- Job: carry the front pair of screws that hold a standing display figure to its platform.
- Datum: the middle of the member, at the underside of the deck.
- It spans 707 mm between the inner faces of two side members and is joined to both, and to the deck above.
- Two threaded bosses, 16 mm across and 50 long, stand upright in it at 115 mm either side of the datum.
- A cover closes the platform 50 mm below the deck. One M4 rivet nut, for a 6 mm hole, takes its screw 60 mm to the right.
- A lighting lead with its plug crosses from rear to front at the datum, 25 mm below the deck, in a bush for a 25 mm hole.
- Load: up to 800 N up or down, shared by the bosses, when someone pushes the figure.
- Indoors; 40 a year.

The deck and the cover leave 50 mm of height, so I use all of it: mild steel box section 25 x 50 with a 2 mm wall, sawn to 707 and drilled.

Taken as simply supported, each boss brings 400 N x 238.5 mm = 95 N·m. The weakest section is at a boss, where the 16 mm holes leave 9 mm of top and bottom wall. Its modulus is about 1,960 mm³, so the stress is 49 MPa against a yield of 235, without counting the welded boss.

The boss holes go right through, so each boss can be welded at both ends. The lead's 25 mm hole sits at mid-height, where bending stress is least. The rivet nut's hole pierces only the lower wall.

The model, in build123d:

```python
"""Front cross tube. z runs along it toward the figure's left, y up. The origin is at mid-height, 25 mm below the datum."""

from build123d import *

TUBE_WALL = 2
TUBE_CORNER = 3
FRAME_TUBE = (25, 50)
WIRE_WAYS = {"front": [0], "rear": [-180, 0, 180]}           # holes in the cross tubes
WIRE_WAY_D = 25
PLATE_BOSS = (16, 22)
PLATE_BOLTS = (230, 250)
POST_X = 366
COVER_SCREW_X = -60
RIVET_NUTS = {3: (5, 9), 4: (6, 10)}
LOW = (Align.CENTER, Align.CENTER, Align.MIN)
HIGH = (Align.CENTER, Align.CENTER, Align.MAX)


def holes(plane, points, d, depth, mode=Mode.SUBTRACT):
    """Round holes (or bosses) from a plane, along its normal."""
    with Locations(plane), Locations(*points):
        Cylinder(d / 2, abs(depth), align=LOW if depth > 0 else HIGH, mode=mode)


def across_x(x):
    """The plane at x; its coordinates are y and z."""
    return Plane.YZ.offset(x)


def across_y(y):
    """The plane at y; its coordinates are x and z, its normal is -y."""
    return Plane.XZ.offset(-y)


def box_tube(wide, high, length):
    """Steel box section along z."""
    with BuildSketch() as section:
        RectangleRounded(wide, high, TUBE_CORNER)
        RectangleRounded(wide - 2 * TUBE_WALL, high - 2 * TUBE_WALL, TUBE_CORNER - TUBE_WALL, mode=Mode.SUBTRACT)
    with BuildPart(mode=Mode.PRIVATE) as tube:
        extrude(section.sketch, length)
    return tube.part


which = "front"

wide, high = FRAME_TUBE
half = POST_X - wide / 2
with BuildPart() as tube:
    add(Pos(0, 0, -half) * box_tube(wide, high, 2 * half))
    holes(across_y(high / 2), [(0, s * PLATE_BOLTS[0] / 2) for s in (-1, 1)], PLATE_BOSS[0], high)
    holes(across_y(-high / 2), [(0, COVER_SCREW_X)], RIVET_NUTS[4][0], -3)
    holes(across_x(-wide / 2), [(0, x) for x in WIRE_WAYS[which]], WIRE_WAY_D, wide)

result = tube.part
```
